A 1:12 dollhouse bedside table has an open lower shelf for miniature books. It also ties the four legs together.

Datum: the table's centre, at floor level.
- Leg axes lie 21.25 mm to either side and 14.5 mm to front and back. At shelf height the legs are round, 5.4 mm across.
- Each leg has a slot across its inner corner at 45 degrees, from 23.5 to 26.7 mm up. The slot's floor is 1.3 mm from the leg's axis.
- The shelf slides sideways into one pair of legs, then the other pair closes over it. It must go in without force.
- Room in plan: 48 x 34.5 mm.
- Load: 1 N anywhere, including over one corner.
- It is seen from above and in front, in a heated room. Yearly need: 5,000.

The slots carry the load, so the shelf is a flat board whose corners are shaped to enter them. I use maple, 44 x 33.5 x 3 mm, sawn and then routed at the corners, sanded and painted.

At 3 mm thick it has 0.2 mm of play in the slot height. The 45 degree corner edges stop 0.2 mm short of the slot floors, so the second pair of legs can close fully. Each corner still rests on about 3.6 mm² of wood; with 1 N on one corner, that is 0.28 MPa.

Beside each slot, the board is notched to pass the round leg with 0.15 mm to spare. The notch's inside corner has a 1 mm radius for the cutter. The outer edges stay square and lie inside the legs' outline, 0.5 mm at front and back and 2 mm at the sides.

The part in CadQuery (millimetres):

```python
"""Shelf. z = 0 is its underside, 23.5 mm above the floor."""

from math import sqrt
import cadquery as cq

WIDTH = 50
DEPTH = 38
SIDE_OVERHANG, FRONT_OVERHANG = 1, 3.5
LEG = 5.5
SWELL_D = 5.4
LEG_X = WIDTH / 2 - SIDE_OVERHANG - LEG / 2
LEG_Y = (DEPTH - FRONT_OVERHANG - LEG) / 2
GLUE = 0.2  # play of a board in its slot
SAWN = 0.3  # room for the scatter of a sawn length
HOUSING = 1.3  # from a leg's axis to the floor of the shelf's slot, across its inner corner
SHELF_W = 44
SHELF_D = 33.5
SHELF_T = 3
NOTCH_R = 1
NOTCH_X = LEG_X - (SWELL_D + SAWN) / 2
CORNER = LEG_X + LEG_Y - (HOUSING + GLUE) * sqrt(2)  # x + y along the shelf's corner, which lies in the slot

shelf = (
    cq.Workplane("XY")
    .polyline([(0, 0), (SHELF_W / 2, 0), (SHELF_W / 2, CORNER - SHELF_W / 2), (NOTCH_X, CORNER - NOTCH_X),
               (NOTCH_X, SHELF_D / 2), (0, SHELF_D / 2)])
    .close()
    .extrude(SHELF_T)
    .edges("|Z")
    .edges(cq.selectors.NearestToPointSelector((NOTCH_X, CORNER - NOTCH_X, SHELF_T / 2)))
    .fillet(NOTCH_R)
    .mirror("YZ", union=True)
    .mirror("XZ", union=True)
)

result = shelf
```
